A robot's head nods about a level shaft that does not turn itself. Distances are from the middle of the neck.

Two slit cheeks clamp the shaft, from 23 to 31 mm on each side. The head hangs on two 608 bearings (8 mm bore), from 57 to 64 on each side. On the left, a slip coupling with an 8 mm bore begins at 64.5 and is cross-pinned at 68 with a 3 mm pin. The motor's own shaft enters the same coupling and ends at 76. On the right, an encoder ring with an 8 mm bore fills 64.5 to 82.5.

A light hood with 8.3 mm holes hangs on the shaft between cheeks and bearings. The shaft is pushed in from the left through cheeks, hood and bearings, and must come out again for service. The coupling slips at 5 N m. A shove on the head can put 165 N on one bearing. Dry indoor air, no maintenance. Build rate: 100 a year.

Cheeks, bearings, coupling and encoder ring all have 8 mm bores, and the shaft has to slide in from one side, so it is one plain diameter with no shoulders. I turn and grind it to 7.98, which slides through the bearings and still lets the cheeks grip. Stainless 303 machines easily and needs no coating, which would spoil the fit.

It runs from 75 on the left, 1 mm short of the motor's shaft, to 84 on the right, just past the encoder ring. That makes 159 long. Both ends are bevelled by 0.5 to enter the bearings.

Bending is worst at a cheek's outer face: 165 N x 29.5 mm = 4.9 N m, over 50 mm³, gives 98 MPa.

A 3 mm cross hole at 68 takes the coupling's pin. Torsion is worst there: 5 N m over the roughly 64 mm³ that the hole leaves is 78 MPa in shear. Both are inside what 303 stands.

The model, in build123d:

```python
"""Tilt shaft. It lies along z, which points to the robot's left; z = 0 is the middle of the neck."""

from build123d import *

TILT_D, TILT_ENDS, TILT_PIN, TILT_PIN_X = 8, (-84, 75), (3, 18), 68
DOWN = (Align.CENTER, Align.CENTER, Align.MAX)


def holes(places, d, depth=None):
    """In a part: holes down each place's -z, to the depth given. In a sketch, without a depth: round cut-outs."""
    with Locations(*places):
        if depth:
            Cylinder(d / 2, depth, rotation=(0, 0, 37), align=DOWN, mode=Mode.SUBTRACT)
        else:
            Circle(d / 2, mode=Mode.SUBTRACT)


def turned(outline):
    """A solid of revolution about z from (diameter, z) corners."""
    with BuildPart() as piece:
        with BuildSketch(Plane.XZ):
            Polygon(*[(d / 2, z) for d, z in outline], align=None)
        revolve(axis=Axis.Z)
    return piece.part


TILT_SHAFT = [(0, TILT_ENDS[0]), (TILT_D - 1, TILT_ENDS[0]), (TILT_D - 0.02, TILT_ENDS[0] + 0.5), (TILT_D - 0.02, TILT_ENDS[1] - 0.5), (TILT_D - 1, TILT_ENDS[1]), (0, TILT_ENDS[1])]

with BuildPart() as shaft:
    add(turned(TILT_SHAFT))
    holes([Pos(TILT_D, 0, TILT_PIN_X) * Rot(0, 90, 0)], TILT_PIN[0], 2 * TILT_D)

result = shaft.part
```
